A standard steering servo lies on its side above the base plate of a robot car, output forward. It needs a support under each ear.

Take the base's top as zero height and the rear face of the ear as zero length, positive to the rear. Each ear has two 4.4 mm holes, one above the other, at 7 and 17 mm height. The base has two 3.4 mm holes in the same vertical plane, 10 and 16.5 mm behind the ear's face. Screws come from in front through the ear and from below through the base, and nobody can hold a nut behind either.

Space is narrow. The servo's flank is 4.5 mm inboard of the hole plane, and a post stands 4.7 mm outboard of it.

If the steering blocks, each support takes 60 N fore and aft and 60 N sideways, 12 mm above the base. 4,000 a year, the same piece left and right if possible.

With no access for nuts, the support has to carry its own threads, and that sets the thickness. In 3 mm mild steel an M3 thread has six turns.

It is a plain L, 8 mm wide, which leaves about 0.5 mm to the servo and 0.7 mm to the post. Being symmetrical across its width, it fits either side.

The fore-and-aft load gives 60 × 10.5 = 630 N mm. At a foot hole 5 mm of width is left, a modulus of 7.5 mm³, so the stress is 84 MPa. In 2 mm sheet the same section would see nearly 200 MPa, about the yield of mild steel.

The blank is laser-cut and bent to a 2 mm inside radius. The lower hole in the upright lies only 2 mm from the end of the bend and would distort, so all four holes are drilled and tapped after bending.

The model, in FreeCAD:

```python
"""Servo bracket.

z = 0 is the base's top. x = 0 is where the foot meets the bend, 5 mm behind the ear's face, and x points forward.
BASE_TOP and SERVO_AT are places in the whole car, with heights from the floor.
"""

import math
import FreeCAD as App
import Part
from FreeCAD import Vector

M3 = 3
BASE_TOP = 19
SERVO_AT = (-140.5, 10, BASE_TOP + 12)
SERVO_HOLE_Y = 10
SERVO_BRACKET_W, SERVO_BRACKET_FOOT, SERVO_BRACKET_T, SERVO_BEND_R = 8, 15, 3, 2
SERVO_FOOT_HOLES = (5, 11.5)  # from the bend


def bent_sheet(foot, flange, width, thickness, radius):
    """Sheet with its foot along -x and its flange bent straight up, centred on y = 0."""
    r = radius + thickness
    y, top = -width / 2, r + flange

    def bend(arc_r):
        """Points at the start, middle and end of a bend."""
        return [Vector(arc_r * math.sin(a), y, r - arc_r * math.cos(a)) for a in (0, math.pi / 4, math.pi / 2)]

    outer, inner = bend(r), bend(radius)
    outline = Part.Wire([
        Part.makeLine(Vector(-foot, y, 0), outer[0]),
        Part.Arc(*outer).toShape(),
        Part.makeLine(outer[2], Vector(r, y, top)),
        Part.makeLine(Vector(r, y, top), Vector(radius, y, top)),
        Part.makeLine(Vector(radius, y, top), inner[2]),
        Part.Arc(*reversed(inner)).toShape(),
        Part.makeLine(inner[0], Vector(-foot, y, thickness)),
        Part.makeLine(Vector(-foot, y, thickness), Vector(-foot, y, 0)),
    ])
    return Part.Face(outline).extrude(Vector(0, width, 0))


SERVO_WEB_HOLES = [SERVO_AT[2] + s * SERVO_HOLE_Y / 2 - BASE_TOP - SERVO_BRACKET_T - SERVO_BEND_R for s in (-1, 1)]  # from the bend

web = SERVO_WEB_HOLES[-1] + SERVO_BRACKET_W / 2
bend_end = SERVO_BEND_R + SERVO_BRACKET_T
bracket = bent_sheet(SERVO_BRACKET_FOOT, web, SERVO_BRACKET_W, SERVO_BRACKET_T, SERVO_BEND_R)

# Corners at the free ends of the foot and the web
corners = [
    e for e in bracket.Edges
    if abs(e.CenterOfMass.y) > SERVO_BRACKET_W / 2 - 0.01
    and (e.CenterOfMass.x < -SERVO_BRACKET_FOOT + 0.01 or e.CenterOfMass.z > bend_end + web - 0.01)
]
bracket = bracket.makeFillet(1.5, corners)

holes = [Part.makeCylinder(M3 / 2, SERVO_BRACKET_T + 2, Vector(-x, 0, -1)) for x in SERVO_FOOT_HOLES]
holes += [
    Part.makeCylinder(M3 / 2, SERVO_BRACKET_T + 2, Vector(SERVO_BEND_R - 1, 0, bend_end + z), Vector(1, 0, 0))
    for z in SERVO_WEB_HOLES
]

result = bracket.cut(holes)
Part.show(result)
```
